Hot air for a slide-drying oven arrives in one round jet and has to leave through a row of slots. Design the box between them, open toward the oven; separate flat plates close its two ends. Measure from the oven wall's outer face, from the shelf below, and from the middle of the wall's length.

The slots in the wall are 82 mm long as a row, centred, and run from 18 to 27 mm up. The nozzle is a 31.75 mm tube with a 28.75 mm bore, square to the wall, centred and 42 mm up. Its mouth is 9 mm from the wall, and the heater housing that carries it begins at 20 mm. A silicone grommet for a 36 mm hole seals the tube and lets it slide in at assembly. The air is at 85 °C or a little more. Liquid spilt in the oven can come through the slots and must run back. Yearly need: 150.

The box is a folded channel of 1.52 mm stainless, welded to the oven wall and painted black with it. Two bends make it, and the grommet's 36 mm hole is cut in the flat.

Its inner floor lies 18 mm up, level with the foot of the slots, so a spill drains back instead of standing under the nozzle. Inside it is 48 mm high, from 18 to 66 mm, which puts the nozzle in the middle of its back.

The back's outer face is 13 mm from the oven. That leaves 7 mm to the heater housing for the grommet's rim, while the tube still reaches 4 mm past that face. The jet turns through the 9 mm gap between its mouth and the wall: π x 28.75 x 9 = 813 mm², more than the bore's 649 mm², so the gap does not choke it. At 87 mm long the channel covers the row of slots with 2.5 mm beyond each end.

The part in FreeCAD (millimetres):

```python
"""Air plenum. The nozzle's jet breaks on the blind part of the oven's wall, and spreads down to the slots.

It is drawn at its place in the machine: the oven wall's outer face lies at x = 810, the middle of the wall's length at y = 327, and the shelf at z = 95.
"""

import FreeCAD as App
import Part
from FreeCAD import Vector

SKIN = 1.52
STATIONS, STATION_PITCH = 13, 60
STATION_X = [64 + STATION_PITCH * k for k in range(STATIONS)]
ROW_Y = (175, 327)
OVEN_X = STATION_X[-1]
OVEN_W = 52
PLENUM_DEEP, PLENUM_L, PLENUM_Z = 13, 87, (113, 161)
NOZZLE_SEAL = (30.5, 36, 41)  # bore, hole, rim: the nozzle squeezes it by 23 %
HEATER_Z = 137

OVEN_SIDE = OVEN_X + OVEN_W / 2


def rounded_block(x1, z0, z1, r):
    """A block from the oven's wall to x1, with its two long edges at x1 rounded."""
    block = Part.makeBox(x1 - OVEN_SIDE, PLENUM_L, z1 - z0, Vector(OVEN_SIDE, ROW_Y[1] - PLENUM_L / 2, z0))
    edges = [e for e in block.Edges if abs(e.CenterOfMass.x - x1) < 0.001 and abs(e.CenterOfMass.y - ROW_Y[1]) < 0.001]
    return block.makeFillet(r, edges)


back, (low, high) = OVEN_SIDE + PLENUM_DEEP, PLENUM_Z
# folded sheet with an inside radius of SKIN
plenum = rounded_block(back, low - SKIN, high + SKIN, 2 * SKIN)
plenum = plenum.cut(rounded_block(back - SKIN, low, high, SKIN))
plenum = plenum.cut(Part.makeCylinder(NOZZLE_SEAL[1] / 2, SKIN, Vector(back, ROW_Y[1], HEATER_Z), Vector(-1, 0, 0)))

result = plenum
Part.show(result)
```
